A bayonet plug for 20 kV locks onto this earthed receptacle body. Measure from the end that is fixed to the feedthrough.

- At 0 it stands on a 21 mm steel collar, round a 15.95 spigot 1.5 long. A 15.3 neck with a weld bead reaches to 6.5.
- A ceramic rod, 11.4 across, runs down the middle and ends at 31. It must be caught if a plug pushes it sideways with 60 N.
- The free end is at 44. The plug's nut needs a 13.5 outside diameter over the last 18; its earth fingers need an 11.5 bore, 13 deep.
- Two opposite studs stand 7 from the free end. Each has a 1.95 shank, 0.7 long, under a 2.4 head, and its shoulder sits 6.5 from the axis.
- 150 N sideways at the free end.
- Next receptacle 24.7 away.
- Quantity: 800 a year.

The plug fixes the mouth, so the free choices lie in the barrel. I turn the shell from 304L bar, which can be welded to the collar and the studs.

The barrel is 18 outside and 16 inside for the first 22, which fits the spigot and leaves 0.35 round the neck. Its 1 mm wall is ample: at the collar, where a chamfer thins it to 0.7, the side load gives 150 × 44 / 158 = 42 MPa. From there the bore is 11.5 to the end. It takes the earth fingers and also surrounds the last 9 of the ceramic with 0.05 a side, so a side push soon bears on steel.

Each stud gets a 2.0 cross hole and a 3 mm spot face. The face gives the shoulder a flat seat at 6.5 from the axis, and room for a weld bead that stays clear of the nut. The bore is reamed after cross drilling, so no burr is left to catch the fingers.

The part in FreeCAD (millimetres):

```python
"""Shell. Origin: the end that stands on the collar. The free end is at z = -44."""

import FreeCAD as App
import Part
from FreeCAD import Vector

SHELL_REACH = 46  # from the feedthrough's flange to the free end, collar included
COLLAR_L = 2
BARREL_D = 18
BARREL_BORE = 16  # clears the neck and its weld
BARREL_DEPTH = 22
SHELL_CHAMFER = 0.3
MOUTH_D = 13.5  # takes the plug's coupling nut
MOUTH_L = 18
SHELL_BORE = 11.5  # takes the plug's earth fingers, and backs the insulator's end against side loads
STUDS = 2
STUD_SPAN = 16
STUD_SETBACK = 7  # from the mouth's end
STUD_HOLE_D = 2
STUD_SEAT_D = 3  # spot face, which also takes the weld's bead
STUD_SEAT_R = 6.5
SHELL_L = SHELL_REACH - COLLAR_L
STUD_Z = STUD_SETBACK - SHELL_L
STUD_H = STUD_SPAN / 2 - STUD_SEAT_R


def stud_seats():
    """The studs' places on the shell, z outward."""
    seat = App.Placement(Vector(0, STUD_SEAT_R, STUD_Z), App.Rotation(Vector(1, 0, 0), -90))
    return [App.Placement(Vector(), App.Rotation(Vector(0, 0, 1), 360 * k / STUDS)) * seat for k in range(STUDS)]


# half section, radius and z
profile = [
    (SHELL_BORE / 2 + SHELL_CHAMFER, -SHELL_L),
    (MOUTH_D / 2 - SHELL_CHAMFER, -SHELL_L),
    (MOUTH_D / 2, -SHELL_L + SHELL_CHAMFER),
    (MOUTH_D / 2, MOUTH_L - SHELL_L),
    (BARREL_D / 2 - SHELL_CHAMFER, MOUTH_L - SHELL_L),
    (BARREL_D / 2, MOUTH_L - SHELL_L + SHELL_CHAMFER),
    (BARREL_D / 2, 0),
    (BARREL_BORE / 2 + SHELL_CHAMFER, 0),
    (BARREL_BORE / 2, -SHELL_CHAMFER),
    (BARREL_BORE / 2, -BARREL_DEPTH),
    (SHELL_BORE / 2 + SHELL_CHAMFER, -BARREL_DEPTH),
    (SHELL_BORE / 2, -BARREL_DEPTH - SHELL_CHAMFER),
    (SHELL_BORE / 2, -SHELL_L + SHELL_CHAMFER),
]
points = [Vector(r, 0, z) for r, z in profile]
section = Part.Face(Part.makePolygon(points + points[:1]))
shell = section.revolve(Vector(0, 0, 0), Vector(0, 0, 1), 360)

for place in stud_seats():
    seat = Part.makeCylinder(STUD_SEAT_D / 2, STUD_H)
    hole = Part.makeCylinder(STUD_HOLE_D / 2, STUD_SEAT_R / 2 + STUD_H, Vector(0, 0, -STUD_SEAT_R / 2))
    shell = shell.cut(seat.transformed(place.toMatrix()))
    shell = shell.cut(hole.transformed(place.toMatrix()))

result = shell
Part.show(result)
```
